The sheet roof of an outdoor electrical cabinet is a shallow gable, 2390 mm long. Three of these parts stand across it, support its slopes and tie it to the cabinet.

Measure from the cabinet's centreline and from the top of its walls.

- The slopes' undersides lie 88 mm up at the ridge and 48 mm up at the fascias, whose inner faces are 443 mm out.
- Soffit strips, 2 mm thick, lie at level 0 from 402 to 443 mm out. The cabinet's walls end at 400. The 2 mm slit between them is a vent and stays open.
- The roof rests on level steel flanges, 358 to 398 mm out at front and rear.
- At the front, an M6 bolt comes up from below, 375 mm out. Nobody can reach its upper end once the roof is closed.
- At the rear, a 6 mm thick hook hangs under the part and grips the flange.
- Gusts of 20 m/s may lift each part with 177 N.
- 900 a year.

Each rib needs depth to hold the slopes, and a flat foot to sit on the cabinet. A 2 mm sheet of DC01 gives both with one fold. The laser cuts the gable shape and the hole in the same pass.

**Web.** It follows the undersides of both slopes, so they can be welded to it, and is 84 mm deep at the ridge. Its outer ends start 4 mm up, which clears the soffits by 2 mm. The upper corners are rounded to fit the bend at the fascia.

**Foot.** It is 800 mm long and lies on both flanges. Its ends stop at 400 mm, in line with the walls, so the vent slit stays open. Its 44 mm width leaves room for the bolt and the hook on its middle line.

**Bolt.** An 8.7 mm hole takes a pressed-in M6 clinch nut. The nut can't turn, so the bolt is tightened from below alone. It sits 22 mm from the web's outer face, clear of the fold.

CAD program (OpenSCAD, mm):

```openscad
// Roof rib.

$fn = 96;

DEPTH = 800;
T = 2;  // sheet, and its inside bend radius
BEND = 2 * T;
OVERHANG = 45;
FASCIA = 50;
RISE = 40;
ROOF_HALF_W = DEPTH / 2 + OVERHANG;
ROOF_BOLT_Y = 375;
RIB_FLANGE = 44;

eps = 0.01;

// Points on an arc about the centre of the bend.
function bend_arc(r, from, to, steps = 24) = [
    for (i = [0 : steps])
        let (a = from + (to - from) * i / steps)
            [BEND + r * cos(a), BEND + r * sin(a)]
];

// The section of the foot: a short upright, the bend and the flange.
module folded(flange) {
    polygon(concat(
        [[0, 2 * BEND]],
        bend_arc(BEND, 180, 270),
        [[flange, 0], [flange, T]],
        bend_arc(T, 270, 180),
        [[T, 2 * BEND]]
    ));
}

// The roof's section, with its upper corners rounded and its lower ones sharp.
module web_outline() {
    slope = RISE / ROOF_HALF_W;
    edge = ROOF_HALF_W - T;
    ridge = FASCIA + RISE - T * norm([1, slope]);
    eave = ridge - slope * edge;

    intersection() {
        offset(r = T) offset(delta = -T)
            polygon([[-edge, 0], [edge, 0], [edge, eave], [0, ridge], [-edge, eave]]);
        translate([-edge - 1, BEND])
            square([2 * edge + 2, ridge]);
    }
}

// An upright web on x = 0 that fills the roof's section, with a foot toward +x.
module roof_web(flange, width) {
    rotate([90, 0, 90])
        linear_extrude(height = T)
            web_outline();
    rotate([90, 0, 0])
        linear_extrude(height = width, center = true)
            folded(flange);
}

difference() {
    roof_web(RIB_FLANGE, DEPTH);
    translate([RIB_FLANGE / 2, -ROOF_BOLT_Y, -eps])
        cylinder(d = 8.7, h = T + 2 * eps);
}
```
